A see-through guard encloses a router's cutter and lifts off by hand. It hangs on a flat steel cover. Measure from the cover's face (x forward), its centreline (y left) and the floor (z up). The router's axis is at x 47.

1. Height: between z 7 and two lugs at z 168.5.
2. A clamp 71 mm across, round the axis, comes down to z 44.5. So do its two plates, from the cover at y ±25 to ±30.
3. On the right, the router's cord bulge, 40 mm wide, comes down to z 151, and a 27 mm boss on it to z 145.
4. A brush ring of 44.6 mm radius is glued in below, z 8 to 22. Suction needs a lid on it, with a 51 mm hole for the router's nose. The ring's duct, 62.4 mm wide, runs back through the cover.
5. The cover has peg holes at y ±39.5, z 34: 6.2 mm round on the left, a level slot on the right. Two screw heads stand 1.7 mm proud of it at y ±37.5, z 19.
6. Four magnets, 3 mm thick, touch the cover: 12 mm at y ±17, z 38; 8 mm at y ±41.8, z 115. A fifth, 8 mm at y −41.8, z 62, faces a notch in the cover and closes a switch behind it; with the guard off, router and drives are dead.
7. The four hold with 47 N; a seal pushes back with 13 N.
8. 500 a year.

People must see the cut, and chips strike the wall, so the guard is clear polycarbonate, injection moulded with walls of 2.5 mm above its floor.

In plan it is a D, round about the spindle and flat towards the cover. Its radius is 46.5 mm at the foot and 49.3 mm at the top; that 1° of draft lets it leave the mould. Pegs and magnet holes lie across the pull, so a slide forms the back. A floor at z 22 closes the brush ring's suction room, with a 54 mm hole for the router's nose.

The back is open where clamp and plates travel, and what remains beside the opening carries the upper magnets. A notch on the right goes down to z 140, 5 mm below the cord's boss.

Two tapered pegs carry the weight, so the magnets only pull the guard home. The cones find their holes by feel. The magnets sit in holes through the back wall and stand proud of it, four of them flat on the steel. The fifth works the switch through the cover's notch. Ribs stiffen the low part of that wall, where the seal pushes.

The model, in CadQuery:

```python
"""Guard. The cover's face lies at x = 112 here, so x is 112 more than in the brief; y and z are the same."""

import math
import cadquery as cq


def lean(height, degrees):
    return height * math.tan(math.radians(degrees))


WALL = 2.5  # the guard's wall and floor
PANEL_X = 112
PANEL_SCREW_Y = 37.5
SLOT_Y = 27.5
ROUTER_X = 159
CLAMP_Z = (92.5, 158)
GUARD_R, GUARD_Z, GUARD_DRAFT, GUARD_BACK, GUARD_FLOOR_Z, GUARD_HOLE_D = 46.5, (8, 168), 1, 113.6, 22, 54
GUARD_WING_Y, GUARD_WING_Z, GUARD_SILL_Z, GUARD_NOTCH = 36, 122, 46.5, (162, 24, 140)  # notch: x, radius, floor
GUARD_MAGNET = (17, 38)
GUARD_MAGNET_D = 12
WING_MAGNET = (41.8, 115)
WING_MAGNET_D = 8
GUARD_RIBS, GUARD_BLEND = (8, 12, 17, 22), 3  # y of the ribs on its back wall
GUARD_PEG = (39.5, 34)
GUARD_PEG_D = 6
SENSING_MAGNET = (-WING_MAGNET[0], 62)
PLUNGE = (-48, 63)


def oblong(x0, x1, y0, y1, z, inset=0.0):
    """A rectangle at height z, with every side moved in by inset."""
    x0, x1, y0, y1 = x0 + inset, x1 - inset, y0 + inset, y1 - inset
    return cq.Wire.makePolygon([(x1, y0, z), (x1, y1, z), (x0, y1, z), (x0, y0, z)], close=True)


def drafted(sections):
    """A drafted body through its sections."""
    return cq.Workplane(obj=cq.Solid.makeLoft(sections, True))


def both_sides_y(half):
    return [*half, *[(-y, *rest) for y, *rest in reversed(half)]]


def d_section(r, back, z):
    """Round in front about the spindle, straight behind."""
    return (
        cq.Workplane("XY", origin=(0, 0, z))
        .moveTo(back, -r)
        .lineTo(ROUTER_X, -r)
        .threePointArc((ROUTER_X + r, 0), (ROUTER_X, r))
        .lineTo(back, r)
        .close()
        .val()
    )


def guard_sections(wall, *heights):
    return [d_section(GUARD_R + lean(z - GUARD_Z[0], GUARD_DRAFT) - wall, GUARD_BACK - lean(z - GUARD_Z[0], 0.55) + wall, z) for z in heights]


def guard_room():
    """The room over the guard's floor, blended into it."""
    floor = GUARD_FLOOR_Z + WALL
    return drafted([*guard_sections(WALL + GUARD_BLEND / 2, floor), *guard_sections(WALL, floor + GUARD_BLEND, GUARD_Z[1] + 1)])


def magnet_seats():
    """(y, z, diameter) of the four magnets that hold the guard, and of the one that closes its switch."""
    return [*both_sides_y([(*GUARD_MAGNET, GUARD_MAGNET_D), (*WING_MAGNET, WING_MAGNET_D)]), (*SENSING_MAGNET, WING_MAGNET_D)]


def skirt_sections(play, low, high):
    """The room under the guard's floor, which the brush ring fills."""
    return [d_section(GUARD_R - 1.9 - play - lean(z - GUARD_Z[0], 1), GUARD_BACK + 1.9 + play + lean(z - GUARD_Z[0], 1), z) for z in (low, high)]


def guard_cutouts():
    """The open back that passes the clamp, and the notch for the router's cord."""
    top, inside = GUARD_Z[1] + 1, GUARD_R - WALL + 2
    clamp_z = CLAMP_Z[0] + PLUNGE[0] - 1
    back = [
        (SLOT_Y - 3.4, GUARD_SILL_Z),
        (SLOT_Y - 3.3, clamp_z),
        (GUARD_WING_Y, clamp_z),
        (GUARD_WING_Y + 0.8, GUARD_WING_Z),
        (inside, GUARD_WING_Z),
        (inside + 0.85, top),
    ]
    opening = (
        cq.Workplane("YZ", origin=(PANEL_X - 2, 0, 0))
        .polyline(both_sides_y(back))
        .close()
        .extrude(GUARD_BACK + WALL + 1 - (PANEL_X - 2))
    )
    x, r, z = GUARD_NOTCH
    notch = (
        cq.Workplane("XZ", origin=(0, -(GUARD_R - 14), 0))
        .polyline([(x + r + 0.8, top), (x - r - 0.8, top), (x - r, z), (x + r, z)])
        .close()
        .extrude(25)
        .edges("|Y and <Z")
        .fillet(r - 1)
    )
    return opening, notch


guard = drafted(guard_sections(0, *GUARD_Z))
flanges = [
    oblong(GUARD_BACK - lean(z - GUARD_Z[0], 0.55), GUARD_BACK + 1.2 + lean(z - GUARD_Z[0], 0.55) / 8, -half, half, z)
    for z, half in ((GUARD_Z[0], GUARD_R + 1.5), (GUARD_Z[1], GUARD_R + 4.5))
]
guard = guard.union(drafted(flanges)).cut(guard_room())

for y in GUARD_RIBS:  # those under the magnets end at their seats
    top = GUARD_SILL_Z - 0.5 if y < GUARD_MAGNET[0] - GUARD_MAGNET_D / 2 else GUARD_MAGNET[1]
    for side in (-1, 1):
        rib = (GUARD_BACK + 1, GUARD_BACK + WALL + 1.3, side * y - 0.8, side * y + 0.8)
        guard = guard.union(drafted([oblong(*rib, GUARD_FLOOR_Z + 1), oblong(*rib, top, lean(top - GUARD_FLOOR_Z, 0.7))]))

guard = guard.cut(drafted(skirt_sections(0, GUARD_Z[0] - 1, GUARD_FLOOR_Z)))
for cutout in guard_cutouts():
    guard = guard.cut(cutout)

hole_height = WALL + 2
hole = cq.Solid.makeCone(
    GUARD_HOLE_D / 2 + lean(hole_height, 1), GUARD_HOLE_D / 2, hole_height, cq.Vector(ROUTER_X, 0, GUARD_FLOOR_Z - 1), cq.Vector(0, 0, 1)
)
guard = guard.cut(cq.Workplane(obj=hole))

panel = (PANEL_X - 2, GUARD_BACK + 5, -PANEL_SCREW_Y - 4, PANEL_SCREW_Y + 4)
guard = guard.cut(drafted([oblong(*panel, GUARD_Z[0] - 1, -0.3), oblong(*panel, GUARD_FLOOR_Z)]))

for y, z, d in magnet_seats():
    guard = guard.cut(cq.Workplane("YZ", origin=(GUARD_BACK - 4, y, z)).circle(d / 2 + 0.05).extrude(8))

r, seat = GUARD_PEG_D / 2, PANEL_X - 1.2
for y, z in both_sides_y([GUARD_PEG]):
    peg = (
        cq.Workplane("XZ", origin=(0, y, z))
        .polyline([(GUARD_BACK, 0), (GUARD_BACK, r + 0.05), (seat, r), (seat - 4.5, 0.8), (seat - 4.5, 0)])
        .close()
        .revolve(360, (0, 0, 0), (1, 0, 0))
    )
    guard = guard.union(peg)

result = guard
```
